A 100 W motor drives a toothed belt inside a robot arm, and needs a mount that lets a fitter tension the belt.

Datum: the motor's axis in its working position, x away from the driven wheel, z=0 on the arm's four bosses, mm. The bosses have M4 threads at (-15,±27) and (10,±27).

The motor stands on top, shaft down. It is 40 square, with a pilot 30 across and 3 long, and M4 clearance holes on a 46 circle at 45°. Its pulley, 25.6 across, is already on the shaft when the mount is fitted.

The motor must slide 7 inward to take the belt, and 2 outward to tension it. Posts on either side leave 67 of width.

Allow 200 N of belt pull. The air is dry. Quantity: 1,000 a year.

Everything here lies in one plane, so a flat laser-cut plate does the job. I use 4.76 mm S235. It is deeper than the motor's 3 mm pilot, and gives the motor's M4 screws more than one diameter of thread, so no nuts are needed underneath.

The plate is 48 × 66 mm, which leaves 0.5 mm to the post on each side. The centre hole is 30.3 mm. It centres the motor, and the 25.6 mm pulley passes through it.

Four slots, 4.5 mm wide, let the plate move 7 mm in and 2 mm out along the belt. They lie at ±27 mm, so a 9 mm washer clears the motor's body by 2.5 mm and the screws can be reached from above. Four M4 at about 3 kN each hold 4 × 3 × 0.15 = 1.8 kN by friction, against 200 N of belt pull.

The motor holes are tapped in a jig, and the plate is zinc plated.

CAD program (FreeCAD, mm):

```python
"""J4 motor plate."""

import math

import FreeCAD as App
import Part
from FreeCAD import Vector

CLEAR = {3: 3.4, 4: 4.5, 5: 5.5, 6: 6.6, 8: 9}
PLATE = 4.76


def ring(circle, count, first=0):
    return [(circle / 2 * math.cos(math.radians(first + 360 * k / count)), circle / 2 * math.sin(math.radians(first + 360 * k / count))) for k in range(count)]


def shifted(points, dx, dy=0):
    return [(x + dx, y + dy) for x, y in points]


def both_sides(*points):
    return [(x, s * y) for x, y in points for s in (-1, 1)]


MOTOR_100 = {"pilot": 30, "circle": 46, "screw": 4}
J4_SLOTS = both_sides((-15, 27), (10, 27))
TENSION, SLACK = 2, 7  # a motor slides out to tension its belt, and in until the belt passes its pulley's flange
J4_PLATE = (48, 66)


def drilled(d, t, points):
    return [Part.makeCylinder(d / 2, t, Vector(x, y, 0)) for x, y in points]


def motor_screws(motor):
    return ring(motor["circle"], 4, 45)


def slots(points, m, t, slack=TENSION):
    """Slots along the arm, in which a plate slides; a spring balance pulls it to the belt's tension."""
    h = (slack + TENSION) / 2
    r = CLEAR[m] / 2
    outline = Part.Wire([
        Part.LineSegment(Vector(-h, -r, 0), Vector(h, -r, 0)).toShape(),
        Part.Arc(Vector(h, -r, 0), Vector(h + r, 0, 0), Vector(h, r, 0)).toShape(),
        Part.LineSegment(Vector(h, r, 0), Vector(-h, r, 0)).toShape(),
        Part.Arc(Vector(-h, r, 0), Vector(-h - r, 0, 0), Vector(-h, -r, 0)).toShape(),
    ])
    slot = Part.Face(outline).extrude(Vector(0, 0, t))
    return [slot.translated(Vector(x, y, 0)) for x, y in shifted(points, (slack - TENSION) / 2)]


def motor_plate(size, motor, points, t):
    width, depth = size
    plate = Part.makeBox(width, depth, t, Vector(-width / 2, -depth / 2, 0))
    corners = [e for e in plate.Edges if e.BoundBox.ZLength > t / 2]
    plate = plate.makeFillet(4, corners)
    pilot = Part.makeCylinder(motor["pilot"] / 2 + 0.15, t)
    return plate.cut([pilot] + slots(points, motor["screw"], t, SLACK) + drilled(motor["screw"], t, motor_screws(motor)))


result = motor_plate(J4_PLATE, MOTOR_100, J4_SLOTS, PLATE)
Part.show(result)
```
